We need the piece that closes the low end of a solar panel cleaning robot's frame and keeps its two rails parallel. The rails are 20 × 40 mm aluminium profile with 6 mm slots, standing on edge with their centrelines 220 mm apart. Each ends in two M5 threads, 15 mm deep, 10 mm above and 10 mm below mid-height. One of two people may lift the robot here, with 300 N. It lives outdoors in dust and rain, must come off with a hex key when the frame is shortened, and may not stand out past the rails' outer sides. 300 a year.

The rails already come as 20 × 40 slotted profile, so I saw this piece from the same bar, 240 mm long, which ends it flush with the rails' outer sides. Set on edge like them, it matches their height and is stiffest against lifting.

Four 5.5 mm holes go through its 20 mm thickness, at 110 mm either side of the middle and 10 mm above and below mid-height. They fall in the side slots, so the drill only has to cut the core between them. A slot's mouth is 6.2 mm wide, too wide for a bare M5 head to sit on well, so each screw needs a large washer that spans the lips.

The 300 N lift, taken at the middle, is 75 N of shear on each of four M5 screws, which is slight. The piece is tumbled to take off the saw's burrs, since hands will hold it, and anodised for the weather.

CAD program (build123d, mm):

```python
"""Cross member, drawn about its middle: z runs along its length, y up its 40 mm height, x through its thickness. RAIL_Z is the height of the rails' middle above the glass."""

from build123d import *

X = Vector(1, 0, 0)
Z = Vector(0, 0, 1)
SIDES = (-1, 1)
CLEAR = {3: 3.4, 4: 4.5, 5: 5.5, 8: 9}  # clearance holes for metric screws
CELL = 20
RAIL_EDGE = 1.5
RAIL_CORE = 4.2
SLOT_MOUTH, SLOT_LIP, SLOT_W, SLOT_KNEE, SLOT_DEEP = 6.2, 1.6, 11, 3.3, 6.1
RAIL_X, RAIL_Z = 110, 55
RAIL_OUT = RAIL_X + CELL / 2
LOW_SLOT, HIGH_SLOT = RAIL_Z - CELL / 2, RAIL_Z + CELL / 2
RAIL_SCREWS = [(s * RAIL_X, z) for s in SIDES for z in (LOW_SLOT, HIGH_SLOT)]


def seat(origin, z=Z, x=None):
    """A place whose z, and x, point as given."""
    return Plane(origin, x_dir=x, z_dir=z).location


def rail_section():
    floor = SLOT_W / 2 - SLOT_DEEP + SLOT_KNEE
    slot = [(SLOT_MOUTH / 2, 0), (SLOT_MOUTH / 2, -SLOT_LIP), (SLOT_W / 2, -SLOT_LIP), (SLOT_W / 2, -SLOT_KNEE), (floor, -SLOT_DEEP)]
    void = [(CELL / 2 - 1.8, floor), (SLOT_DEEP, floor), (floor, SLOT_DEEP)]
    void += [(-u, v) for u, v in void[::-1]]
    mouths = [Location((0, s * CELL), 90 - s * 90) for s in SIDES] + [Location((s * CELL / 2, t * CELL / 2), -s * 90) for s in SIDES for t in SIDES]
    with BuildSketch() as section:
        RectangleRounded(CELL, 2 * CELL, RAIL_EDGE)
        with Locations(*mouths):
            Polygon(*slot[::-1], *[(-u, v) for u, v in slot], align=None, mode=Mode.SUBTRACT)
        Polygon(*void, *[(u, -v) for u, v in void[::-1]], align=None, mode=Mode.SUBTRACT)
        with GridLocations(0, CELL, 1, 2):
            Circle(RAIL_CORE / 2, mode=Mode.SUBTRACT)
    return section.sketch


with BuildPart() as member:
    extrude(rail_section(), amount=RAIL_OUT, both=True)
    with Locations(*[seat((0, z - RAIL_Z, x), X) for x, z in RAIL_SCREWS]):
        Cylinder(CLEAR[5] / 2, CELL, mode=Mode.SUBTRACT)

result = member.part
```
